Design the end fitting that hinges a carbon strut to a truss node; we need 132 a year. Datum: the hinge pin, with the strut level and pointing outward.

- Node: a fork with a 6 mm gap between two 3 mm cheeks holds a 3 mm m6 pin. It ends 4 mm outboard of the pin and reaches 9.5 mm above it. 
- Tube: 20 mm outside, 19 mm bore, axis 2 mm above the pin, end 17.5 mm outboard.
- Slider: a groove 4.06 mm high, centred 4 mm below the pin when level and 4 mm above when folded. It begins 3.8 mm inboard and its floor is 8 mm inboard. The strut must drive it.

The strut swings 90° down. Level, it must stop against the node and take 3 N m from handling. At launch a tensioned 1 mm cord lies across the fitting.

One piece has to be hinge, stop, crank and tube socket. I turn the socket end from 7075 bar and mill the rest.

The tongue is 5.8 mm wide, with a 3.05 mm bore. Behind it a heel runs back and down at 45° to a 4 mm nose, 4 mm in and 4 mm below the pin, so a quarter turn lifts the slider by 8 mm. At mid-swing the nose reaches 7.7 mm inboard, just short of the groove's floor.

Above the tongue a hood butts on the fork's end, 4 mm out. It bears from 7.5 to 9.5 mm above the pin on two 3 mm cheeks: 3,000/8.5 = 353 N on 12 mm², or 29 MPa. Its side edges are rounded by 0.8 mm for the cord.

The collar starts 15.5 mm out, which leaves a neck for the cord between it and the node. The spigot is 18.8 mm across and 15 mm long, for a 0.1 mm glue line, and bored to 17 mm to save mass.

The model, in FreeCAD:

```python
"""Root fitting. The origin lies on the tube's axis, 2 mm straight above the hinge pin; the strut points along +x, and z is up."""

import math
import FreeCAD as App
import Part
from FreeCAD import Vector

LEAD = 0.4
TUBE_D = 20
ROOT_R, ROOT_DOWN = 19, 2  # root pin from the node's centre, and below the tube's axis
PIN_RUN = 3.05
SPIGOT_D, SPIGOT_BORE, SPIGOT_L, COLLAR = 18.8, 17, 15, 2  # bonded into the tube
TONGUE_W, TONGUE_R, SHOULDER, NOTCH_R = 5.8, 3, 15.5, 1.6
HOOD_Z, HOOD_FILLET, HOOD_EDGE = 7.5, 2.6, 0.8  # the fitting's hood butts on the end of the fork, and stops the strut when level; the launch cord bears on its round edges
HEEL, NOSE_D, NECK_FILLET = 4, 4, 1.05  # the heel's nose rides in the slider's groove
FORK_R = 23


def lines(*points):
    """Straight edges through (x, y) points."""
    return Part.makePolygon([Vector(x, y, 0) for x, y in points]).Edges


def arc(x, y, radius, start, end):
    """Arc about (x, y), counterclockwise between two angles in degrees."""
    return Part.makeCircle(radius, Vector(x, y, 0), Vector(0, 0, 1), start, end)


def spigot(seat):
    """Outside of a hollow spigot that starts at a tube's seat, from its free end back."""
    end = seat + SPIGOT_L
    return [(SPIGOT_D / 2 - LEAD, end), (SPIGOT_D / 2, end - LEAD), (SPIGOT_D / 2, seat), (TUBE_D / 2, seat)]


def socket_section(shoulder):
    """Half section of a collar that starts at a shoulder, with its spigot."""
    outside = spigot(shoulder + COLLAR)
    return [(0, shoulder + COLLAR), (SPIGOT_BORE / 2, shoulder + COLLAR), (SPIGOT_BORE / 2, outside[0][1]), *outside, (TUBE_D / 2, shoulder), (0, shoulder)]


def heel_outline(angle):
    """The eye's round with the nose at an angle, and the waist that joins it to the eye: two rounds that touch both."""
    reach, to_eye, to_nose = HEEL * math.sqrt(2), TONGUE_R + NECK_FILLET, NOSE_D / 2 + NECK_FILLET
    along = (to_eye ** 2 - to_nose ** 2 + reach ** 2) / (2 * reach)
    across = math.sqrt(to_eye ** 2 - along ** 2)
    at_eye = math.degrees(math.atan2(across, along))
    at_nose = math.degrees(math.atan2(across, reach - along))
    heel = [
        arc(along, -across, NECK_FILLET, at_nose, 180 - at_eye),
        arc(reach, 0, NOSE_D / 2, at_nose - 180, 180 - at_nose),
        arc(along, across, NECK_FILLET, 180 + at_eye, 360 - at_nose),
    ]
    heel = [edge.rotated(Vector(0, 0, 0), Vector(0, 0, 1), angle) for edge in heel]
    return [arc(0, 0, TONGUE_R, 90, angle - at_eye), *heel, arc(0, 0, TONGUE_R, angle + at_eye, 270)]


stop = FORK_R - ROOT_R

# Tongue, drawn about the pin
end = SHOULDER + COLLAR
outline = lines((0, -TONGUE_R), (SHOULDER - NOTCH_R, -TONGUE_R))
outline.append(arc(SHOULDER - NOTCH_R, -TONGUE_R - NOTCH_R, NOTCH_R, 0, 90))
outline += lines(
    (SHOULDER, -TONGUE_R - NOTCH_R),
    (SHOULDER, -TONGUE_R - COLLAR),
    (end, -TONGUE_R - COLLAR),
    (end, HOOD_Z),
    (stop, HOOD_Z),
    (stop, TONGUE_R + NOTCH_R),
)
outline.append(arc(stop - NOTCH_R, TONGUE_R + NOTCH_R, NOTCH_R, 270, 360))
outline += lines((stop - NOTCH_R, TONGUE_R), (0, TONGUE_R))
outline += heel_outline(180 + 45)
face = Part.Face(Part.Wire(outline))
face.Placement = App.Placement(Vector(0, TONGUE_W / 2, -ROOT_DOWN), App.Rotation(Vector(1, 0, 0), 90))
tongue = face.extrude(Vector(0, -TONGUE_W, 0))
tongue = tongue.cut(Part.makeCylinder(PIN_RUN / 2, 2 * TONGUE_W, Vector(0, -TONGUE_W, -ROOT_DOWN), Vector(0, 1, 0)))

# Hood, drawn across the tube's axis
side, under = TONGUE_W / 2, HOOD_Z - ROOT_DOWN
edge_y = under + HOOD_EDGE
edge_x = math.sqrt((TUBE_D / 2 - HOOD_EDGE) ** 2 - edge_y ** 2)
edge_angle = math.degrees(math.atan2(edge_y, edge_x))
outline = lines((-side, under - HOOD_FILLET), (-side, 0), (side, 0), (side, under - HOOD_FILLET))
outline.append(arc(side + HOOD_FILLET, under - HOOD_FILLET, HOOD_FILLET, 90, 180))
outline += lines((side + HOOD_FILLET, under), (edge_x, under))
outline.append(arc(edge_x, edge_y, HOOD_EDGE, -90, edge_angle))
outline.append(arc(0, 0, TUBE_D / 2, edge_angle, 180 - edge_angle))
outline.append(arc(-edge_x, edge_y, HOOD_EDGE, 180 - edge_angle, 270))
outline += lines((-edge_x, under), (-side - HOOD_FILLET, under))
outline.append(arc(-side - HOOD_FILLET, under - HOOD_FILLET, HOOD_FILLET, 0, 90))
face = Part.Face(Part.Wire(outline))
face.Placement = App.Placement(Vector(stop, 0, 0), App.Rotation(Vector(0, 1, 0), Vector(0, 0, 1), Vector(1, 0, 0)))
hood = face.extrude(Vector(SHOULDER - stop, 0, 0))

# Collar and spigot, turned about the x axis
points = [Vector(height, radius, 0) for radius, height in socket_section(SHOULDER)]
section = Part.Face(Part.makePolygon(points + points[:1]))
socket = section.revolve(Vector(0, 0, 0), Vector(1, 0, 0), 360)

result = tongue.fuse(hood).fuse(socket).removeSplitter()
Part.show(result)
```
